Join a robot's turning head to its neck. Take the collar's flat top as z = 0, front at -y.

- A hollow spindle with an 11 mm bore for the cable ends at z = 1. It takes three 2 mm screws on a 7.7 mm radius.
- The upper ball bearing is flush with z = 0. Clamp its inner ring (20 to 23.8 mm) and don't touch the outer (from 24.2).
- The collar, 2 mm thick and plain on top from 34 to 46 mm radius, has a slot 6.6 mm wide at 22 mm radius whose ends, 50° each side of the front, are the head's hard stops. Under it, at z = -4.5, a Hall switch needs a 3 x 2 mm magnet.
- The head's opening is 81.3 mm. Its slotted ribs grip an edge 1.8 mm thick, 90 mm across, at z = 9, and two keys, 1.3 mm wide, at front and back, with their tips 42 mm from the axis, stop it turning. Two 2.6 mm screws run forward at x = ±24, z = 14.5 into bosses that end at y = -22.

A forced head twists with 0.94 N m; people also lean on it. 5,000 yearly.

A dish of 2 mm ABS does all this in one moulding. It is 81 mm across, with a 1.8 mm flange for the head's ribs, two notches for the keys, and two lugs for the screws.

Under its floor a ring 1 mm high, 20.1 to 23.4 mm across, bears on the inner bearing ring only. The three screws draw bearing and spindle together, which they might not do under a flat floor: the spindle also stands 1 mm out of the bearing, so the floor would land on its end just as the ring lands on the bearing. Each of the two bearings may be 0.12 mm narrow, and their axial play adds about 0.1 mm, which would leave the ring up to 0.34 mm clear. The floor's underside is therefore sunk 0.5 mm inside the ring, which leaves 1.5 mm of floor and at least 0.16 mm of air over the spindle's end.

The stop pin is 6 mm thick and reaches z = -2.5 through the slot. It is hollow, because the magnet sits in it, 1 mm from its tip. At 0.94 N m it takes 940 / 22 = 43 N, 2 mm from its root: 86 N mm / 19.7 mm³ = 4.4 MPa.

A second ring, at 35.8 mm radius, hangs 0.3 mm over the collar. A head that is leaned on lands there after tilting half a degree, which spares the bearings. With the floor sunk, a narrow upper bearing and its play can lower the dish by 0.17 mm; the gap is then 0.13 mm and the tilt 0.2 degrees.

CAD program (CadQuery, mm):

```python
"""Neck dish. The collar's flat top, z = 0 in the brief, is at z = 154 here."""

import math
import cadquery as cq

WALL = 2
RIB_DRAFT = 0.6
RIB = 1.3  # at its tip
CLEAR = 2.9
SMALL_CLEAR = 2.3
FORK_PLAY = 0.25
FORK_LEAD = 1.5
LUG, LUG_RIM, PLATE_EDGE = (9.6, 6), 4, 0.5  # lugs that screw the dish to the head, and the flange's lead-in
NOTCH = 3
BEARING_BORE = 20
BEARING_RING = 23.4
SPINDLE_BORE = 11
SPINDLE_SCREW_R = 7.7
FLOOR_SINK = 0.5  # two narrow bearings and their play take up to 0.34 of it
STOP_R = 22
STOP_PIN = 6
STOP_Z = 151.5
MAGNET, MAGNET_Z = (3, 2), 152.5  # in the stop pin
COLLAR_TOP = 154
DISH_Z, DISH_R, DISH_EDGE = 155, 40.5, 4
DISH_FLANGE_Z, DISH_FLANGE_R, DISH_FLANGE_T = 163, 45, 1.8
DISH_LUGS = [(s * 24, -22, 168.5) for s in (-1, 1)]
SKID_R, SKID_GAP = 35.8, 0.3


def tan(angle):
    return math.tan(math.radians(angle))


def polar(r, angle):
    return r * math.cos(math.radians(angle)), r * math.sin(math.radians(angle))


def level(z):
    return cq.Workplane("XY", origin=(0, 0, z))


def peg(root, tip, d, draft=RIB_DRAFT):
    """A round post or core pin, d across at its tip."""
    way = cq.Vector(*tip) - cq.Vector(*root)
    return cq.Solid.makeCone(d / 2 + way.Length * tan(draft), d / 2, way.Length, cq.Vector(*root), way)


def fin(root, tip, wide, high, across=(1, 0, 0), draft=RIB_DRAFT):
    """A rib or pad, wide along 'across' and high at its tip."""
    way = cq.Vector(*tip) - cq.Vector(*root)
    grow = 2 * way.Length * tan(draft)
    return (
        cq.Workplane(cq.Plane(root, across, way))
        .rect(wide + grow, high + grow)
        .workplane(offset=way.Length)
        .rect(wide, high)
        .loft(ruled=True)
    )


def lug(x, y, z, base):
    """A lug with two cheeks that stands on a plate's face at base; its screw runs forward through it at z, into a boss that ends at y."""
    tip, lean = z + LUG_RIM, 2 * tan(RIB_DRAFT)
    block = fin((x, y + LUG[1] / 2, base), (x, y + LUG[1] / 2, tip), LUG[0], LUG[1] - LUG_RIM * lean)
    pocket = fin((x, y + WALL + LUG[1] / 2, tip), (x, y + WALL + LUG[1] / 2, base), LUG[0] - 2 * RIB, LUG[1] - (z - base) * lean)
    screw = cq.Workplane("XZ", origin=(x, y - 1, z)).circle(CLEAR / 2).extrude(-(WALL + 2))
    return block.cut(pocket).cut(screw)


SPINDLE_SCREWS = [polar(SPINDLE_SCREW_R, a) for a in (90, 210, 330)]
NOTCHES = [(0, -DISH_FLANGE_R), (0, DISH_FLANGE_R)]

top, floor = DISH_FLANGE_Z + DISH_FLANGE_T, DISH_Z + WALL

dish = (
    cq.Workplane("YZ")
    .polyline([
        (SPINDLE_BORE / 2, DISH_Z),
        (DISH_R - 0.3, DISH_Z),
        (DISH_R, DISH_FLANGE_Z),
        (DISH_FLANGE_R, DISH_FLANGE_Z),
        (DISH_FLANGE_R, top - PLATE_EDGE),
        (DISH_FLANGE_R - PLATE_EDGE, top),
        (DISH_R - WALL, top),
        (DISH_R - WALL - 0.3, floor),
        (SPINDLE_BORE / 2, floor),
    ])
    .close()
    .revolve(360, (0, 0), (0, 1))
)
dish = dish.edges(cq.selectors.RadiusNthSelector(1)).fillet(DISH_EDGE - WALL)  # inside, around the floor
dish = dish.faces("<Z").edges(cq.selectors.RadiusNthSelector(-1)).fillet(DISH_EDGE)

# bears on the upper bearing's inner ring
dish = dish.union(level(COLLAR_TOP).circle(BEARING_RING / 2).circle(BEARING_BORE / 2 + 0.05).extrude(DISH_Z - COLLAR_TOP))
# keeps the floor off the spindle's end, so that the ring clamps
dish = dish.cut(level(DISH_Z).circle(BEARING_BORE / 2 + 0.05).extrude(FLOOR_SINK))
# lands on the collar when the head is leaned on
dish = dish.union(level(COLLAR_TOP + SKID_GAP).circle(SKID_R).circle(SKID_R - RIB).extrude(DISH_Z - COLLAR_TOP - SKID_GAP))

# stop pin with the home magnet's pocket
dish = dish.union(cq.Workplane(obj=peg((0, -STOP_R, DISH_Z), (0, -STOP_R, STOP_Z), STOP_PIN)))
dish = dish.cut(cq.Workplane(obj=peg((0, -STOP_R, floor), (0, -STOP_R, MAGNET_Z), MAGNET[0] + 0.1)))

# screw holes, and notches that key the head
dish = dish.cut(level(DISH_Z).pushPoints(SPINDLE_SCREWS).circle(SMALL_CLEAR / 2).extrude(top - DISH_Z))
dish = dish.cut(level(DISH_Z).pushPoints(NOTCHES).rect(RIB + FORK_PLAY, 2 * NOTCH + FORK_PLAY).extrude(top - DISH_Z))
dish = dish.cut(level(DISH_Z).pushPoints(NOTCHES).polygon(4, RIB + 2 * FORK_LEAD).extrude(top - DISH_Z))

for place in DISH_LUGS:
    dish = dish.union(lug(*place, floor))

result = dish
```
